Design the roof of a robot's electronics box. An arm turns on it. Datum: the arm's vertical axis; x right, y rearward.

The box is 125 mm wide inside, centred on the axis. The roof runs from y −41 to the rear panel at 118. Both side walls are 3 mm thick, with slots 12.3 x 3.3 at y −10, 40 and 90. With the left wall off, the roof must slide 3.5 to the left and lift out, past a fixed lug in its rear left corner, 2 wide and reaching forward to y 114.7. A nut block with a tab 7.5 long and 2 deep joins the left edge at y −28.

A plate on top carries the arm's servo, whose case (40 long in y, 20 wide) and ears (54 long, 18 wide, 2.8 thick) hang below that plate, centred at y −8.8. Four M3 screws rise into posts on a radius of 33.2, at 34° and every 90°.

Three leads with sockets 10.5 x 4.2 go down near (44, 72), and need tying at (0, 84) and (26, 100). Loads: 1 N m of tilt and a 100 N hand.

The roof is flat and full of openings, so I cut it by laser from 3 mm acrylic. Three tabs a side, each 3 mm long, carry it in the walls.

The servo's window is 21 x 56 mm, so the ears lie within the roof's thickness and the plate above can rest flat. The post screws pass through both, which clamps plate and roof together round the window.

The rear left corner is cut away 5.8 mm wide: 2 for the lug, 3.5 for the slide and 0.3 of play. The rear edge stops 0.3 short of the rear panel, so the roof moves freely. The nut block has a notch 7.8 long and 2 deep.

A 16 mm hole takes a grommet with a 12 mm bore; the sockets measure 11.3 across their corners and pass through. Two pairs of 3.5 mm holes take cable ties. The 100 N load is to be tried on the first roof.

CAD program (CadQuery, mm):

```python
"""Roof. Here y = 0 lies 10 behind the arm's axis, so each y is 10 less than in the brief; z = 0 is the underside."""

import math
import cadquery as cq

LIGHT = 2
THIN = 3
M3_HOLE = 3.2
SLOT_PLAY = 0.3
TAB_LEAD = 0.8  # the chamfer that leads a panel's tab into its slot
SERVO_L, SERVO_W, SERVO_NOSE = 40, 20, 11.2  # nose: from the shaft to the nearer end
SERVO_MID = SERVO_NOSE - SERVO_L / 2
EAR_L = 54
BOX_W = 125
WALL = BOX_W / 2
REAR = 108
ROOF_FRONT = -51
TAB = 12
ROOF_TABS = (-20, 30, 80)
TAB_RELEASE = THIN + 0.5  # with the left wall off, the roof slides this far to the left and lifts out
NOTCH_D, NOTCH_L, CORNER_NOTCH = LIGHT, 7.8, 6.5  # notches for the fixtures
ROOF_FIXTURE_Y = -38
ROOF_WAY = (44, 62, 16)
LEAD_D = 2.6
ZIP_TIE = (2.5, 0.8)
TIE_HOLE = 3.5
COUPLING = (18, 10.5, 4.2)
ROOF_TIE_AT = (26, 90)
ROOF_TIE_W = 2 * COUPLING[1] + LEAD_D
LEAD_TIE_AT, LEAD_TIE_W = (0, 74), 4 * LEAD_D  # grips the three servo leads ahead of their plugs, where the moving loop ends
J1_Y = ROOF_FRONT + 41
POST_R = 33.2
POST_ANGLE = 34
LEAD_TIE_HOLES = [(i * (LEAD_TIE_W + ZIP_TIE[1]) / 2, 0) for i in (-1, 1)]


def toward(start, length, angle):
    """The point that lies length from start, at angle."""
    return start[0] + length * math.cos(math.radians(angle)), start[1] + length * math.sin(math.radians(angle))


def shifted(point, by):
    return point[0] + by[0], point[1] + by[1]


POSTS = [toward((0, J1_Y), POST_R, POST_ANGLE + 90 * k) for k in range(4)]


def panel(start, end, tabs, tab=TAB):
    """A panel between the box's sides, with tabs through both."""
    body = cq.Workplane("XY").moveTo(0, (start + end) / 2).rect(BOX_W, end - start).extrude(THIN)
    bar = cq.Workplane("XY").rect(BOX_W + 2 * THIN, tab).extrude(THIN).edges("|Z").chamfer(TAB_LEAD)
    for y in tabs:
        body = body.union(bar.translate((0, y, 0)))
    return body


servo_window = (
    cq.Workplane("XY")
    .moveTo(0, J1_Y + SERVO_MID)
    .rect(SERVO_W + 1, EAR_L + 2)
    .extrude(THIN)
    .edges("|Z")
    .fillet(1)
)

roof = (
    panel(ROOF_FRONT, REAR - SLOT_PLAY, ROOF_TABS)
    .cut(servo_window)
    .pushPoints([(-WALL, ROOF_FIXTURE_Y)])
    .rect(2 * NOTCH_D, NOTCH_L)
    .cutBlind(THIN)
    # slides past the rear panel's fixture
    .pushPoints([(-WALL, REAR)])
    .rect(2 * (NOTCH_D + TAB_RELEASE + SLOT_PLAY), 2 * (CORNER_NOTCH - THIN + SLOT_PLAY))
    .cutBlind(THIN)
    .pushPoints(POSTS)
    .circle(M3_HOLE / 2)
    .cutBlind(THIN)
    .pushPoints([ROOF_WAY[:2]])
    .circle(ROOF_WAY[2] / 2)
    .cutBlind(THIN)
    .pushPoints(
        [shifted(ROOF_TIE_AT, (0, i * (ROOF_TIE_W + ZIP_TIE[1]) / 2)) for i in (-1, 1)]
        + [shifted(LEAD_TIE_AT, p) for p in LEAD_TIE_HOLES]
    )
    .circle(TIE_HOLE / 2)
    .cutBlind(THIN)
)

result = roof
```
